A round table parts along its middle. This board is the core of one half. Datum: middle of the joint line, on the underside; x into the half, y along the joint, z up.

- Rim pieces 25 mm thick, inner radius 580 mm, have tongues 7.8 mm thick and 8 mm long at mid-height. A 1 mm strip covers the joint edge.
- Six sleeves, 10 x 25 mm, sit in the joint edge at mid-height, y = ±80, ±440, ±520.
- Frame screws, 4 mm, enter 18.5 mm at x = 61, 181, 301, y = ±387, and at x = 387, y = ±100, ±300.
- Slide screws, 4.2 mm, enter 20 mm at x = 130, 210, 245, 280, y = 340 and −348.
- Latch screws, 3.9 mm, enter 14.8 mm at x = 21.7, y = ±550 ±7, and x = 55, y = −490 ±14.
- Load: 1,000 N anywhere.
- Heated rooms; wood moves 1.7% across the grain.
- 2,000 a year.

The frame is screwed on 774 mm apart, and solid wood would move 13 mm over that width. The board is therefore 25 mm MDF, veneered in oak on both faces and level with the rim.

It is CNC-routed face down, so all 24 pilots are on the underside. They are 2.8 mm across. Those for the frame and slides are 21 mm deep, which takes the longest screw and leaves 4 mm under the eating surface. The latch pilots need only 16 mm.

The curved edge is cut at 580 mm radius. Its groove, 8 mm wide and 8.5 mm deep, gives the tongue 0.2 mm of play and 0.5 mm of room for glue at the root. A disc cutter reaches it all the way round.

The joint edge stops 1 mm short for its strip. The sleeve holes are bored in a jig, 10.1 mm across and 26 mm deep from the finished joint, which leaves 0.05 mm of glue round each sleeve and 1 mm behind it.

The model, in OpenSCAD:

```openscad
// Left top.

$fn = 96;
RIM_FN = 720; // for the large radii
EPS = 0.01;

TOP_T = 25;
TOP_R = 600;
LIP_W = 20;
CORE_R = TOP_R - LIP_W;
GROOVE_W = 8; // groove for the lipping
GROOVE_DEPTH = 8.5;
EDGE_T = 1; // oak edging on the joint edge
PIN_Y = [-520, -440, -80, 80, 440, 520]; // brass sleeves in the joint edge
SLEEVE_D = 10;
SLEEVE_L = 25;
FIT = 0.1; // room for glue: added to a sleeve hole's diameter
GLUE_ROOM = 1; // and behind the sleeve
PILOT_D = 2.8;
PILOT_DEEP = 21;
PILOT_SHORT = 16;
APRON_T = 20;
APRON_IN = 377; // inner face, from the middle of the round top
APRON_MID = APRON_IN + APRON_T / 2;
SET_BACK = 1; // side aprons end short of the joint, so that the tops meet first
SIDE_SCREW_X = [60, 180, 300];
END_SCREW_X = [-300, -100, 100, 300];
SIDE_GAP = 2;
RUNNER_T = 18;
RUNNER_MID = APRON_IN - SIDE_GAP - RUNNER_T / 2;
SLIDE_W = 24;
SLIDE_GAP = 1;
SLIDE_Y = RUNNER_MID - RUNNER_T / 2 - SLIDE_GAP - SLIDE_W / 2;
FLANGE_SCREW_X = [130, 210, 245, 280];
FLANGE_SCREW_Y = -4;
LATCH_Y = 550;
LATCH_BACK = 14;
REVERSED_Y = 490; // one latch is turned round, so that this half bears its base and not its keeper
WIRE_D = 2;
BAIL_END = 28;
BAIL_STRETCH = 0.2;
HOOK_X = BAIL_END - WIRE_D + BAIL_STRETCH;
BASE_HOLES = [[-41, -14], [-41, 14]];
KEEPER_HOLES = [[HOOK_X + 9.5, -7], [HOOK_X + 9.5, 7]];
SIDES = [-1, 1];

FRAME_PILOTS = concat(
    [for (x = SIDE_SCREW_X, s = SIDES) [SET_BACK + x, s * APRON_MID]],
    [for (y = END_SCREW_X) [APRON_MID, y]]
);
SLIDE_PILOTS = [for (x = FLANGE_SCREW_X, s = SIDES) [x, s * SLIDE_Y + FLANGE_SCREW_Y]];
KEEPER_PILOTS = [for (s = SIDES, p = KEEPER_HOLES) [p[0] - LATCH_BACK, s * LATCH_Y + p[1]]];
BASE_PILOTS = [for (p = BASE_HOLES) [LATCH_BACK - p[0], p[1] - REVERSED_Y]];

module groove() {
    translate([0, 0, TOP_T / 2])
        linear_extrude(height = GROOVE_W, center = true)
            difference() {
                circle(r = TOP_R, $fn = RIM_FN);
                circle(r = CORE_R - GROOVE_DEPTH, $fn = RIM_FN);
            }
}

// Board bought with oak veneer on both faces
module board() {
    difference() {
        linear_extrude(height = TOP_T)
            intersection() {
                circle(r = CORE_R, $fn = RIM_FN);
                translate([EDGE_T, -TOP_R]) square([TOP_R, 2 * TOP_R]);
            }
        groove();
    }
}

module pilots(points, depth) {
    for (p = points)
        translate([p[0], p[1], -EPS])
            cylinder(d = PILOT_D, h = depth + EPS);
}

difference() {
    board();

    // Screw holes from below
    pilots(concat(FRAME_PILOTS, SLIDE_PILOTS), PILOT_DEEP);
    pilots(concat(KEEPER_PILOTS, BASE_PILOTS), PILOT_SHORT);

    // Sleeve holes in the joint edge
    for (y = PIN_Y)
        translate([0, y, TOP_T / 2])
            rotate([0, 90, 0])
                cylinder(d = SLEEVE_D + FIT, h = SLEEVE_L + GLUE_ROOM);
}
```
